In a welded steel vehicle frame, a 6 mm side rail meets a 10 mm cross beam at a right angle on the floor plate. On the rail's far side a block 20 mm high stands on the same floor, from 46 to 86 mm along the rail from the corner. It brings in a twist of about 120 N m about the rail's length, which this piece has to lead into the cross beam. The corner itself is filled by the weld between rail and beam. At one of the four corners the piece also carries a small fuse holder, held by two M4 screws 40 mm apart. The vehicle works indoors, and 800 pieces are needed a year.

The twist arrives over the length of the block behind the rail, so the gusset runs 86 mm along the rail, to the block's far end, and is 20 mm thick like the block. Only the 40 mm opposite the block are sure to carry it: bending at the rail is then 120,000 / (40 x 20² / 6) = 45 MPa, far under the 345 MPa at which S355 of this thickness yields. Along the beam 62 mm is enough.

It is laser-cut from S355 plate and welded to floor, rail and beam. The square corner is clipped by 8 mm each way, or it would sit on the frame's own weld. The two free ends are 16 mm wide.

All four get the same two M4 threads, 8 mm deep, 18 mm from the rail-and-beam corner along the rail, so there is only one part to stock.

CAD program (CadQuery, mm):

```python
"""Corner gusset. Its square corner lies at the origin, clipped to clear the weld of rail and beam."""

import cadquery as cq

PITCH = {3: 0.5, 4: 0.7, 5: 0.8, 6: 1, 8: 1.25, 10: 1.5, 20: 2.5}  # ISO metric coarse


def moved_by(points, about):
    return [(about[0] + x, about[1] + y) for x, y in points]


CORNER_GUSSET, CORNER_GUSSET_TIP = (86, 62), 16  # along the rail and the cross beam; it leads the twist from the block behind the rail into the beam
RIB_H = 20
FUSE_SCREWS = [(0, -20), (0, 20)]
GUSSET_FUSE_AT = (18, 31)  # middle of the fuse holder, from the square corner; it is used at one of the four corners
GUSSET_TAPS, GUSSET_THREAD = moved_by(FUSE_SCREWS, GUSSET_FUSE_AT), 8


def blind_threads(body, points, size, depth):
    """Tapped holes from the top face, with the core drilled three pitches deeper."""
    return (
        body.faces(">Z").workplane(origin=(0, 0, 0))
        .pushPoints(points).hole(size, depth)
        .pushPoints(points).hole(round(size - PITCH[size], 1), depth + 3 * PITCH[size])
    )


(length, width), tip = CORNER_GUSSET, CORNER_GUSSET_TIP
gusset = (
    cq.Workplane("XY")
    .polyline([(tip / 2, 0), (length, 0), (length, tip), (tip, width), (0, width), (0, tip / 2)])
    .close()
    .extrude(RIB_H)
)
gusset = blind_threads(gusset, GUSSET_TAPS, 4, GUSSET_THREAD)

result = gusset
```
